- Keeps a servo's control board from shorting to its aluminium bottom cover if the board is pushed down or the anodising is scratched.
- The cover's floor is the datum. It is flat, 35.6 × 15.6 mm with fully round ends, and walled all round.
- Solder pins of the motor end 1.3 mm above that floor, in two rows across the board, 14.3 and 3.4 mm from the floor's middle towards the motor end. The servo's lead is soldered into three holes 11.8 mm from the middle towards the other end.
- A foam pad is stuck on top, near one end, and presses the board up.
- 8.4 V at most; up to 100 °C near the motor; some grease.
- Fitted by hand, and must not shift afterwards.
- 10,000 a year.

At 8.4 V almost any film insulates, so toughness against pin tips matters more than thickness. I use 0.2 mm PET, which leaves 1.1 mm of air under the pins.

It covers the whole floor, since the soldered joints of the motor and the lead are spread along the board. The outline is the floor's own oval less 0.3 mm all round, 35.0 × 15.0 mm, so a hand-placed sheet lies flat without climbing the wall. Being symmetrical, it fits either way round.

The film is self-adhesive, which fixes it and gives the foam pad a firm base. It has no holes or folds, so one steel-rule die cuts it from strip.

CAD program (build123d, mm):

```python
"""Insulator."""

from build123d import *

LIP_INNER_R = 7.8
OUTPUT_X = 10
INSULATOR_T, INSULATOR_PLAY = 0.2, 0.3


def oval(radius, x0=None, x1=None):
    """A round-ended outline from x0 to x1; without them its round ends are centred OUTPUT_X to each side of the origin."""
    x0, x1 = -OUTPUT_X - radius if x0 is None else x0, OUTPUT_X + radius if x1 is None else x1
    with BuildSketch() as outline:
        with Locations(((x0 + x1) / 2, 0)):
            SlotOverall(x1 - x0, 2 * radius)
    return outline.sketch


with BuildPart() as sheet:
    extrude(oval(LIP_INNER_R - INSULATOR_PLAY), INSULATOR_T)

result = sheet.part
```
